Three laboratory instruments ride in a sprung cradle inside a gantry's rack. Two side plates hold the cradle together and carry it on rubber mounts. Design the side plate. Positions are from the rack's centre: across, up.

- Instruments: 426 x 88 x 330 mm deep, 17 kg together. They slide in from the front, so nothing may stand out into a bay.
- Decks: four shelves, 2 mm thick, 427 mm wide and 330 mm deep, at heights of ±45.25 and ±135.75 mm, to be welded to the plates.
- Rubber mounts: four to a plate, 28 mm in diameter with an M6 thread. They stand at 45°, facing outwards from the cradle's corners. Their feet are at (±202.6, ±153.5), 140 mm in front of and behind the middle.
- Four plates a year.

The mounts sit at 45°, so the plate needs a sloping seat at top and bottom. One sheet of 3 mm 5052 aluminium, laser-cut and folded twice, gives the wall and both seats. This alloy folds and welds well.

The wall's inner face stands 213.5 mm from the middle, against the ends of the 427 mm decks. The folds come just beyond the outermost decks, so those still meet flat metal. The lips turn inwards by 45° and run 35 mm, enough for a 28 mm mount centred 19 mm along. Each lip has two 6.6 mm holes, 280 mm apart.

Weld beads must stay out of the bays. The two middle decks are therefore welded from outside, through six slots of 30 x 2.3 mm, three to a deck. Slots 8 mm wide would be easier to reach into, but a deck's 2 mm edge would leave 3 mm open on either side, where the bead has nothing behind it and can sag into the bay, and an instrument has only 0.5 mm of play at its side. Tabs on the middle decks fill the narrow slots, with 0.15 mm on either side, and are welded at the plate's outer face. These tabs are asked of the decks' designer: three at each side of a middle deck, 120 mm apart, 27 mm long and standing out 3 mm beyond the 427 mm. The outer decks have a free face and are welded along that.

The plate is 330 mm deep, the same as decks and instruments.

CAD program (CadQuery, mm):

```python
"""Cradle plate."""

from math import cos, radians, sin, tan
import cadquery as cq

SIDES = (-1, 1)
CLEAR = {3: 3.4, 4: 4.5, 5: 5.5, 6: 6.6, 8: 9, 10: 11}

SKID_R = 4
UNIT_W, UNIT_H, UNIT_D, UNIT_PLAY = 426, 88, 330, 0.5  # 19-inch bodies, 2U; each slides onto a deck of its own
DECK_W = UNIT_W + 2 * UNIT_PLAY
DECK_T = 2
UNIT_PITCH = UNIT_H + UNIT_PLAY + DECK_T
CRADLE_T, CRADLE_H, CRADLE_LIP = 3, 139, 35
WELD_SLOT = (30, 2.3)  # tabs on the middle decks, 27 x 2, fill the slots
BOBBIN_ON_LIP = 19
DIAGONAL = cq.Vector(1, 1, 0).normalized()
CRADLE_KNEE = cq.Vector((DECK_W + CRADLE_T) / 2, CRADLE_H, 0)
LIP_WAY = cq.Vector(-DIAGONAL.x, DIAGONAL.y, 0)
BOBBIN_FOOT = CRADLE_KNEE + LIP_WAY * BOBBIN_ON_LIP + DIAGONAL * (CRADLE_T / 2)

lip_end = CRADLE_KNEE + LIP_WAY * CRADLE_LIP
skin = DIAGONAL * (CRADLE_T / 2)
lip_in, lip_out = lip_end - skin, lip_end + skin
bend = CRADLE_KNEE - cq.Vector(1, tan(radians(22.5)), 0) * (SKID_R + CRADLE_T / 2)


def knee(radius, side):
    """Start, middle and end of a bend, from the wall to the lip."""
    return [(bend.x + radius * cos(radians(a)), side * (bend.y + radius * sin(radians(a)))) for a in (0, 22.5, 45)]


low_in, top_in = [knee(SKID_R, s) for s in SIDES]
low_out, top_out = [knee(SKID_R + CRADLE_T, s) for s in SIDES]

# Folded sheet
plate = (
    cq.Workplane("XY", origin=(0, 0, -UNIT_D / 2))
    .moveTo(*low_in[0])
    .lineTo(*top_in[0])
    .threePointArc(top_in[1], top_in[2])
    .lineTo(lip_in.x, lip_in.y)
    .lineTo(lip_out.x, lip_out.y)
    .lineTo(*top_out[2])
    .threePointArc(top_out[1], top_out[0])
    .lineTo(*low_out[0])
    .threePointArc(low_out[1], low_out[2])
    .lineTo(lip_out.x, -lip_out.y)
    .lineTo(lip_in.x, -lip_in.y)
    .lineTo(*low_in[2])
    .threePointArc(low_in[1], low_in[0])
    .close()
    .extrude(UNIT_D)
)

# Weld slots for the middle decks
plate = plate.cut(
    cq.Workplane("YZ", origin=(DECK_W / 2, 0, 0))
    .rarray(UNIT_PITCH, 120, 2, 3)
    .slot2D(*WELD_SLOT, angle=90)
    .extrude(CRADLE_T)
)

# Bobbin holes through the lips
for s in SIDES:
    lip = cq.Plane(origin=(BOBBIN_FOOT.x, s * BOBBIN_FOOT.y, 0), xDir=(0, 0, 1), normal=(-1, -s, 0))
    plate = plate.cut(cq.Workplane(lip).rarray(280, 1, 2, 1).circle(CLEAR[6] / 2).extrude(CRADLE_T))

result = plate
```
